A gripper lifts carriers on small pegs, three on each of its two jaws. Design the peg.

- It stands on the inner face of a 3 mm aluminium jaw, over a 4.5 mm hole, and is fixed from the other side.
- It enters 19 mm holes in a basket's 0.8 mm wall, or reaches under the top sheet of an open-ended magazine. There its axis passes 10 mm from the middle of a 4 mm divider.
- The jaws may meet the carrier a few millimetres off.
- With the jaws open, 16 mm lies between jaw and basket, and the peg must be clear of it.
- One peg may have to bear a whole 2 kg carrier, 20 N.
- Clean, dry room; no flaking coating.
- 360 a year.

Stainless 303 turns freely and needs no coating that could flake onto the carriers, so each peg is a short bar job.

- At 10 mm diameter it has 4.5 mm of room all round in a basket hole, and passes the divider with 10 − 5 − 2 = 3 mm to spare.
- It is 12 mm long: well through the wall when closed, and 4 mm clear of the basket when open.
- The last 3 mm taper to 6 mm, so a misplaced peg slides in.
- An M4 thread, 6 mm deep, takes a screw through the jaw. An M4x8 engages 5 mm.
- Strength doesn't decide the size: 20 N at the tip is 240 Nmm, under 3 MPa at the threaded root.

The part in build123d (millimetres):

```python
"""Jaw pin."""

from types import SimpleNamespace as Sizes
from typing import NamedTuple
from build123d import *

PITCH = {3: 0.5, 4: 0.7, 5: 0.8, 6: 1.0, 8: 1.25, 10: 1.5, 12: 1.0}  # M12 is the fine sensor thread
JAW = Sizes(t=3, inner=146, reach=104, drop=228, pin_z=238, pin_pitch=54, pin_d=10, pin_l=12, stroke=26)
HIGH = (Align.CENTER, Align.CENTER, Align.MAX)
FLIP = Rot(180, 0, 0)


class Holes(NamedTuple):
    """Like holes. Each mouth's z points out of the metal; a tapped hole's d is its thread."""
    what: str
    mouths: list
    d: float
    depth: float
    kind: str = "drill"  # or "tap", "ream"
    through: bool = True
    sink: float = 0


class Turned(NamedTuple):
    """A round piece: (diameter, z) along its outside and its bore with z rising, and grooves as (root, from, to)."""
    outside: list
    inside: list = []
    grooves: list = []
    waist: float = 0  # the outside's longest stretch sweeps in to this diameter
    recesses: list = []  # grooves in the bore


def waist_at(shape):
    """Index of the point at which a waisted outside begins to sweep in."""
    return max(range(len(shape.outside) - 1), key=lambda k: shape.outside[k + 1][1] - shape.outside[k][1])


def half_section(shape):
    outside = [(d / 2, z) for d, z in shape.outside]
    inside = [(d / 2, z) for d, z in shape.inside] or [(0, outside[0][1]), (0, outside[-1][1])]
    k = waist_at(shape)
    with BuildSketch(Plane.XZ) as section:
        with BuildLine():
            if shape.waist:
                Polyline(*outside[k + 1:], *inside[::-1], *outside[:k + 1])
                ThreePointArc(outside[k], (shape.waist / 2, (outside[k][1] + outside[k + 1][1]) / 2), outside[k + 1])
            else:
                Polyline(*outside, *inside[::-1], close=True)
        make_face()
        for root, z0, z1 in shape.grooves:
            with Locations((root / 2, z0)):
                Rectangle(10, z1 - z0, align=Align.MIN, mode=Mode.SUBTRACT)
        for root, z0, z1 in shape.recesses:
            with Locations((0, z0)):
                Rectangle(root / 2, z1 - z0, align=Align.MIN, mode=Mode.SUBTRACT)
    return section.sketch


def core_depth(holes):
    """A blind tapped hole is drilled three pitches deeper than its thread."""
    return holes.depth + 3 * PITCH[holes.d]


def drill(*groups):
    """Cuts groups of holes in the piece that is being built."""
    for holes in groups:
        with Locations(*[mouth * Pos(0, 0, 1) for mouth in holes.mouths]):
            Cylinder(holes.d / 2, holes.depth + 1, align=HIGH, mode=Mode.SUBTRACT)
            if holes.kind == "tap" and not holes.through:
                Cylinder((holes.d - PITCH[holes.d]) / 2, core_depth(holes) + 1, align=HIGH, mode=Mode.SUBTRACT)
        if holes.sink:
            with Locations(*[mouth * Pos(0, 0, 0.2) for mouth in holes.mouths]):
                Cone(holes.d / 2 - 0.1, holes.sink / 2 + 0.2, (holes.sink - holes.d) / 2 + 0.3, align=HIGH, mode=Mode.SUBTRACT)


def jaw_pin():
    return Turned([(JAW.pin_d - 0.8, 0), (JAW.pin_d, 0.4), (JAW.pin_d, JAW.pin_l - 3), (JAW.pin_d - 4, JAW.pin_l)])


def jaw_pin_holes():
    return [Holes("thread", [FLIP], 4, 6, "tap", False)]


with BuildPart() as pin:
    revolve(half_section(jaw_pin()), Axis.Z)
    drill(*jaw_pin_holes())

result = pin.part
```
